- Drives the pointer of a pressure gauge: 270 degrees for 22.5 degrees of a toothed sector, on pipes that shake, with no oil.
- Depths are measured forward from the rear bearing plate's front face.
- Bearings: 2 mm holes in the rear plate, 1.2 mm thick, and in a front plate from 9 to 10.2 mm.
- Sector: 2.5 to 3.5 mm, with 0.2 mm of float either way. It has the teeth of a 180-tooth wheel, module 0.3, 20 degrees, shift -0.3, and its axis is 29.25 mm away.
- Hairspring collet: 3 mm bore, from 4.5 to 7 mm, pressed on from the front.
- Baffle wall: a 4 mm hole, from 20.1 to 21.3 mm. Don't touch it.
- Pointer hub: a 1:20 tapered bore, 1.5 mm at its front end, which lies at 26.7 mm. It is pulled off and refitted to set zero.
- The window's glass begins at 28.8 mm.
- -40 to +60 °C; 40,000 a year.

Twelve times the sector's angle calls for 180 / 12 = 15 teeth. That few would be undercut at 20 degrees, so they are shifted by +0.3, which the sector's -0.3 matches.

- **Material:** this shaft turns twelve times as far as the sector and runs dry under vibration. It is 420 stainless, turned, hobbed and hardened, with pivots, seat and taper ground.
- **Pinion:** 3 mm wide against a 1 mm sector, so end float never uncovers a tooth. The shaft beside it is about 3 mm thick, under the 3.9 mm root, and the hob runs out freely.
- **Bearings:** 1.96 mm in 2 mm holes. The shoulders are 8.6 mm apart in a 9 mm gap.
- **Collet seat:** 3.02 mm for a press fit, with a 0.4 mm long lead-in. The pinion's face is the stop.
- **Front taper:** 1:20 from 1.51 mm, which grips the hub by friction at any angle. It runs on until it meets the 1.96 mm shaft, without a step, and passes the wall with about 1 mm to spare.

CAD program (CadQuery, mm):

```python
"""Pinion shaft, drawn rearward from its front end at Z = 0; the rear bearing plate's front face is at Z = 26.7.

Constants named _Z are depths behind the gauge's front face instead, where that plate's face is at 33.3.
"""

from math import acos, cos, degrees, pi, radians, sin, tan
import cadquery as cq

SOCKET_Z = 33.3
MODULE = 0.3
PINION_TEETH = 15
PRESSURE_ANGLE = 20
SHIFT = 0.3
BACKLASH = 0.02
PLATE_T = 1.2
PLATE_GAP = 9
PIVOT_D, PIVOT_L, SEAT_D, PLAY, END_PLAY, TIGHT = 2, 1.5, 3, 0.04, 0.2, 0.02
STAKE_H = 0.4
SECTOR_T = 1
SECTOR_Z = 29.8
PINION_W = 3
SEAT_LEAD = (0.4, 0.1)
POINTER_Z = 7
HUB_BORE = 1.5
TAPER = 1 / 20


def polar(radius, angle):
    """The point at a radius and angle."""
    return radius * cos(radians(angle)), radius * sin(radians(angle))


CARRIER_Z = SOCKET_Z
BRIDGE_Z = CARRIER_Z - PLATE_GAP - PLATE_T
SHAFT_Z = POINTER_Z - STAKE_H
TAPER_D = HUB_BORE + TIGHT / 2
TAPER_L = (PIVOT_D - PLAY - TAPER_D) / TAPER
PINION_Z = SECTOR_Z + (SECTOR_T - PINION_W) / 2


def tooth_gap(teeth, shift):
    """The gap between two involute teeth, on the X axis."""
    pitch_r = MODULE * teeth / 2
    base_r, root_r = pitch_r * cos(radians(PRESSURE_ANGLE)), pitch_r + (shift - 1.25) * MODULE
    width = MODULE * (pi / 2 - 2 * shift * tan(radians(PRESSURE_ANGLE))) + BACKLASH
    middle_r, end_r = root_r + 1.25 * MODULE, root_r + 2.5 * MODULE

    def involute(r):
        angle = acos(min(base_r / r, 1))
        return tan(angle) - angle

    def flank(r, side=1):
        return polar(r, side * degrees(width / 2 / pitch_r + involute(r) - involute(pitch_r)))

    return (
        cq.Workplane("XY", origin=(0, 0, PINION_Z - SHAFT_Z))
        .moveTo(*flank(root_r))
        .lineTo(*flank(base_r))
        .threePointArc(flank(middle_r), flank(end_r))
        .lineTo(*flank(end_r, -1))
        .threePointArc(flank(middle_r, -1), flank(base_r, -1))
        .lineTo(*flank(root_r, -1))
        .close()
        .extrude(PINION_W)
    )


pivot_r = (PIVOT_D - PLAY) / 2
seat_r = (SEAT_D + TIGHT) / 2
seat_z = BRIDGE_Z + PLATE_T + END_PLAY - SHAFT_Z
lead_l, lead_r = SEAT_LEAD

shaft = (
    cq.Workplane("XZ")
    .hLineTo(TAPER_D / 2)
    # The self-holding cone on which the pointer is set to zero
    .lineTo(pivot_r, TAPER_L)
    .vLineTo(seat_z)
    # Lead-in for the collet
    .hLineTo(seat_r - lead_r)
    .lineTo(seat_r, seat_z + lead_l)
    .vLineTo(PINION_Z - SHAFT_Z)
    .hLineTo(MODULE * (PINION_TEETH + 2 + 2 * SHIFT) / 2)
    .vLine(PINION_W)
    .hLineTo(SEAT_D / 2)
    .vLineTo(CARRIER_Z - END_PLAY - SHAFT_Z)
    .hLineTo(pivot_r)
    .vLine(PIVOT_L)
    .hLineTo(0)
    .close()
    .revolve(360, (0, 0, 0), (0, 1, 0))
)

gap = tooth_gap(PINION_TEETH, SHIFT)
for i in range(PINION_TEETH):
    shaft = shaft.cut(gap.rotate((0, 0, 0), (0, 0, 1), (i + 0.5) * 360 / PINION_TEETH))

result = shaft
```
